- Cross-beam at each end of a palletizing robot's floor frame; it spreads the feet so that the station can't tip.
- Datum: middle of its length, underside 68 mm over the floor.
- Two frame rails, 80 wide and 80 high, butt against its inner side with their middles at ±115.
- A foot plate, 60 × 60 × 20 and tapped M16, is welded under it at each ±545; a levelling foot is screwed into it and carries the beam through its thread. Each M16 stud may rise 52 mm above the underside.
- Worst load: 2.5 kN upward on one foot, with the arm stretched out in a stop on an uneven floor.
- Pallets are pushed against its side, and trucks knock its ends.
- The ends get push-in plugs with 5 mm heads; over these, at most 1,400 mm.
- Indoor floor, wet cleaning. 400 a year.

The foot stands 390 mm outside the rail's outer face, so the beam bends there with 2,500 × 0.39 = 975 N m. I take square tube 80 × 80 × 4 in S235. Its section modulus is about 28,000 mm³, which gives 35 MPa and 0.2 mm of sag. The 80 mm height matches the rails, so top and bottom run flush.

It is sawn to 1,230 mm, which leaves 70 mm of tube beyond each foot and makes 1,240 over the plugs. The only machining is one Ø18 hole in the underside at each ±545. The M16 stud passes through it into the hollow tube, so the foot can be screwed up without striking anything. The holes sit where the bending moment has run out.

The part in build123d (millimetres):

```python
"""Outrigger. x runs along it from the middle of its length; z = 0 is the middle of its height, 40 over the underside."""

from dataclasses import dataclass
from build123d import *

G18 = 9.73  # ISO 228 G1/8
PITCH = {2.5: 0.45, 3: 0.5, 4: 0.7, 5: 0.8, 6: 1, 8: 1.25, 10: 1.5, 12: 1.75, 16: 2, 18: 1.5, G18: 0.907}
TAP_DRILL = {2.5: 2.05, 3: 2.5, 4: 3.3, 5: 4.2, 6: 5, 8: 6.8, 10: 8.5, 12: 10.2, 16: 14, 18: 16.5, G18: 8.8}
COUNTERSINK = 2.24  # ISO 10642: head over thread diameter
DRILL_POINT = 0.3  # of its diameter: the length of a 118 degree drill's point
TUBE_SCREW = 5
BEAM = 80
BEAM_WALL = 4
BEAM_R = 6
OUTRIGGER_L, FOOT_IN = 1230, 70
FOOT_HOLE = 18
DOWN = (Align.CENTER, Align.CENTER, Align.MAX)


def under(z):
    return Plane((0, 0, z), x_dir=(1, 0, 0), z_dir=(0, 0, -1))


@dataclass(eq=False)
class Holes:
    """Holes of one size on a face. kind: drill, pointed (with the drill's point), tap, ream, flat (a counterbore) or countersunk; depth: the wall, if they go through."""

    kind: str
    face: Plane
    spots: list
    d: float
    depth: float
    through: bool = True

    @property
    def drilled(self):
        """Depth of the tap drill under a blind thread."""
        return self.depth + 3 * PITCH[self.d]


def drill(holes):
    """Cuts the holes into the piece that is being built."""
    for h in holes:
        with Locations(h.face), Locations(*h.spots):
            Hole(h.d / 2, h.depth + h.through) if h.kind == "countersunk" else Cylinder(h.d / 2, h.depth + 0.9 * h.through, align=DOWN, mode=Mode.SUBTRACT)
            if h.kind == "tap" and not h.through:
                Cylinder(TAP_DRILL[h.d] / 2, h.drilled, align=DOWN, mode=Mode.SUBTRACT)
            if h.kind == "pointed":
                with Locations((0, 0, -h.depth)):
                    Cone(0, h.d / 2, DRILL_POINT * h.d, align=DOWN, mode=Mode.SUBTRACT)
            if h.kind == "countersunk":
                Cone(0, COUNTERSINK * TUBE_SCREW / 2 + 0.25, COUNTERSINK * TUBE_SCREW / 2 + 0.25, align=DOWN, mode=Mode.SUBTRACT)


def beam_holes(length):
    return [Holes("drill", under(-BEAM / 2), [(side * (length / 2 - FOOT_IN), 0) for side in (1, -1)], FOOT_HOLE, BEAM_WALL)]


length = OUTRIGGER_L
holes = beam_holes(OUTRIGGER_L)

with BuildPart() as tube:
    with BuildSketch(Plane.YZ):
        RectangleRounded(BEAM, BEAM, BEAM_R)
        RectangleRounded(BEAM - 2 * BEAM_WALL, BEAM - 2 * BEAM_WALL, BEAM_R - BEAM_WALL, mode=Mode.SUBTRACT)
    extrude(amount=length / 2, both=True)
    drill(holes)

result = tube.part
```
